Behind a small robot's rear crossbar, a 20 mm T-slot bar with M5 nuts, this part carries the controller and steadies a motor that sticks out above the bar; three a year. Seen from the robot's front, with x to the right from the bar's middle and heights from its centreline, the board's four M3 holes are 68 x 44 mm apart about (-41, -71), its cover spans x -82 to 0 from 26 to 100 mm down with M3 screws at (-10, -31) and (-61, -31), and the base sheet is 103 mm down. A gusset in the same plane has a 45-degree edge from (-55, -10) to (-100, -55); the 37 mm gearbox lies at (4.8, 35.5) and a turning 6 mm shaft at (31, 35.5), and either may be knocked by hand.

The cover's screws need threads in the sheet itself, and plugs are pushed in against it. I laser-cut it from 3 mm 5052 aluminium and tap two M3 holes. Acrylic would strip or crack there.

It hangs from two M5 screws, 35 mm apart on the bar's centreline. The lower part matches the cover's 82 mm width and ends 3 mm above the base. Its upper left corner is cut at 45 degrees, which keeps it 0.7 mm off the gusset. The gusset, also 3 mm thick, closes the cover's corner there, but for that gap.

Above the bar a horn rises beside the motor. It has a 37.6 mm arc under and beside the gearbox and a 6.6 mm hole round the shaft, 0.3 mm clear of each. The M5 holes and the slot let the panel shift by 0.45 mm up or down, and along the bar its nuts slide freely, so I centre the horn round both before I tighten the screws. In normal running it touches neither, so it cannot push the gears out of line. A knock closes the gap, and the panel takes the blow.

CAD program (CadQuery, mm):

```python
"""Control panel. Hangs from the rear crossbar; its horn cradles the twist motor and runs clear round the countershaft.

Drawn as seen from the robot's front: x counts from the bar's middle, y from the bench, so the bar's centreline is at y = 107.
"""

import cadquery as cq

M3 = 3
CLEAR_M3 = 3.4
CLEAR_M5 = 5.5
PROFILE = 20
HALF = PROFILE / 2
SHEET = 3  # thickness of the panel
REAR_BAR_Z = 107
GEARBOX_D = 37
MOTOR_OFF = 7
SHAFT_D = 6
MODULE = 0.8
PINION_TEETH = 18
WHEEL_TEETH = 30
WHEEL_X = 31
WHEEL_RISE = 25.5
WHEEL_Z = REAR_BAR_Z + HALF + WHEEL_RISE
PINION_R = MODULE * PINION_TEETH / 2
WHEEL_R = MODULE * WHEEL_TEETH / 2
PANEL_W, PANEL_BOTTOM, PANEL_KNEES, PANEL_TOP, PANEL_R, PANEL_SCREWS = 82, 7, ((-68, 83), (-82, 69)), (-34, 22), 2, (-22, 13)
HORN_BACK, HORN_NECK, HORN_EYE, HORN_PLAY = -4, (27, 132), 7, 0.3  # its horn catches a knock on the twist motor or the countershaft
BOARD_PITCH = (68, 44)
BOARD_AT = (-41, 36)
COVER_SCREWS = ((-31, 40), (20, 40))


def grid(pitch):
    return [(x * pitch[0] / 2, y * pitch[1] / 2) for x in (-1, 1) for y in (-1, 1)]


PINION_AT = (-WHEEL_R - PINION_R, 0)
GEARBOX_AT = (PINION_AT[0] - MOTOR_OFF, 0)
BOARD_HOLES = [(BOARD_AT[0] + x, BOARD_AT[1] + z) for x, z in grid(BOARD_PITCH)]
COVER_HOLES = [(BOARD_AT[0] - x, BOARD_AT[1] + z) for x, z in COVER_SCREWS]

low, top, (left, right) = REAR_BAR_Z - HALF, REAR_BAR_Z + HALF, PANEL_TOP
eye, crown = WHEEL_X + HORN_EYE, WHEEL_Z + HORN_EYE
outline = [(-PANEL_W, PANEL_BOTTOM), (0, PANEL_BOTTOM), (0, low), (right, low), (right, top), HORN_NECK, (eye, WHEEL_Z - HORN_EYE + 2), (eye, crown),
           (HORN_BACK, crown), (HORN_BACK, top), (left, top), (left, low), *PANEL_KNEES]
panel = cq.Workplane("XY").polyline(outline).close().extrude(SHEET).edges("|Z").fillet(PANEL_R)
for d, places in ((CLEAR_M5, [(x, REAR_BAR_Z) for x in PANEL_SCREWS]), (CLEAR_M3, BOARD_HOLES), (M3, COVER_HOLES), (SHAFT_D + 2 * HORN_PLAY, [(WHEEL_X, WHEEL_Z)]),
                  (GEARBOX_D + 2 * HORN_PLAY, [(WHEEL_X + GEARBOX_AT[0], WHEEL_Z)])):
    panel = panel.cut(cq.Workplane("XY").pushPoints(places).circle(d / 2).extrude(SHEET))

result = panel
```
